Design the shaft that turns a tilting cradle from its worm wheel. Measure z outward from the upright's inner face.

- Cradle disc: its 41.98 mm nose enters the shaft's end as far as z = 3.5. Twelve M6 screws on a 52 mm circle hold it, with a 0.6 mm brake disc clamped between, from z = −1.1 to −0.5.
- Ball bearings, 65 mm bore: z = 18.5 to 36.5 and 88 to 106.
- Lip seals for 65 mm: z = 9.5 to 17.5 and 107 to 115.
- Worm wheel: 72 mm bore, z = 49 to 67, put on from the cradle end, with ten M6 screws on an 87 mm circle that reach 9 mm past it.
- An inductive sensor at z = 136, its face at radius 33.5, must find one home position.
- An 8 mm bundle of leads runs along the axis.

Torque is up to 250 Nm, at 13 rpm, in oil. The housing's chamber is 120 mm across. Yearly need: 300.

The bearings and the lead bundle fix most of this shaft, and strength is easily met. At the 42 mm recess in the 65 mm end, 250 Nm gives about 6 MPa before the threads are taken off.

It is turned from 42CrMo4, hardened to 32 HRC for the seal lips, and ground on its seats in one holding so that they run true. The wheel seat is 72.04 mm, a light press fit, and the wheel slides over the 65 mm journal to reach it. It stops against a 99 mm collar, 10 mm thick and tapped right through for the ten screws. Beyond the collar, a 72 mm shoulder locates the outer bearing.

The bore is 34 mm, so the leads can twist without rubbing. At the cradle end, twelve M6 screws at 9.5 kN and a friction of 0.15 hold 12 × 9.5 × 0.15 × 26 = 445 Nm. A 9 mm recess, 4 mm deep, at z = 136 is the home mark.

CAD program (OpenSCAD, mm):

```openscad
// Tilt spindle.

$fn = 96;

BEARING_BORE = 65;
BEARING_W = 18;
SHOULDER = 72;
FRONT_AT = 18.5;
TILT_REAR = 88;
TILT_WHEEL = 58;
TILT_END = 143;
COLLAR_D = 99;
COLLAR_W = 10;
HOLLOW = 34;
SPIGOT_D = 42;
SPIGOT_H = 4;
FIT = 0.02;                      // half the wheel's grip on its seat, on the diameter
PIN_FIT = 0.01;                  // grip of a bearing on its journal, on the diameter
JOURNAL = BEARING_BORE + PIN_FIT;
WHEEL_SEAT = SHOULDER + 2 * FIT;
DISC_Z = -0.5;
WHEEL_W = 18;
HOME_Z = 136;
TAP_D = 6;
PITCH = 1;
eps = 0.01;

// Places its children evenly on a circle of diameter d at height z.
module circle_of(d, count, z) {
    for (i = [0 : count - 1])
        rotate([0, 0, 360 * i / count])
            translate([d / 2, 0, z])
                children();
}

// Upward cutter with its mouth at z = 0: core drill and thread.
module tap(depth, thread) {
    translate([0, 0, -eps]) {
        cylinder(d = TAP_D - PITCH, h = depth + eps);
        cylinder(d = TAP_D, h = thread + eps);
    }
}

module tilt_disc_taps() {
    circle_of(52, 12, DISC_Z)
        tap(15, 11);
}

module wheel_taps(wheel_at) {
    circle_of(87, 10, wheel_at + WHEEL_W / 2)
        tap(COLLAR_W, COLLAR_W + eps);
}

module tilt_mark() {
    translate([-JOURNAL / 2 - eps, 0, HOME_Z])
        rotate([0, 90, 0])
            cylinder(d = 9, h = 4 + eps);
}

// The stepped shaft with a chamfer c at each end, and its stepped bore.
module turned(c = 1) {
    seat = TILT_WHEEL + WHEEL_W / 2;
    recess_end = DISC_Z + SPIGOT_H + 1;
    rotate_extrude($fn = 192)
        polygon([
            // outside
            [JOURNAL / 2 - c, DISC_Z],
            [JOURNAL / 2, DISC_Z + c],
            [JOURNAL / 2, FRONT_AT + BEARING_W],
            [WHEEL_SEAT / 2, FRONT_AT + BEARING_W],
            [WHEEL_SEAT / 2, seat],
            [COLLAR_D / 2, seat],
            [COLLAR_D / 2, seat + COLLAR_W],
            [SHOULDER / 2, seat + COLLAR_W],
            [SHOULDER / 2, TILT_REAR],
            [JOURNAL / 2, TILT_REAR],
            [JOURNAL / 2, TILT_END - c],
            [JOURNAL / 2 - c, TILT_END],
            // inside
            [HOLLOW / 2, TILT_END],
            [HOLLOW / 2, recess_end],
            [SPIGOT_D / 2, recess_end],
            [SPIGOT_D / 2, DISC_Z]
        ]);
}

difference() {
    turned();
    tilt_disc_taps();
    wheel_taps(TILT_WHEEL);
    tilt_mark();
}
```
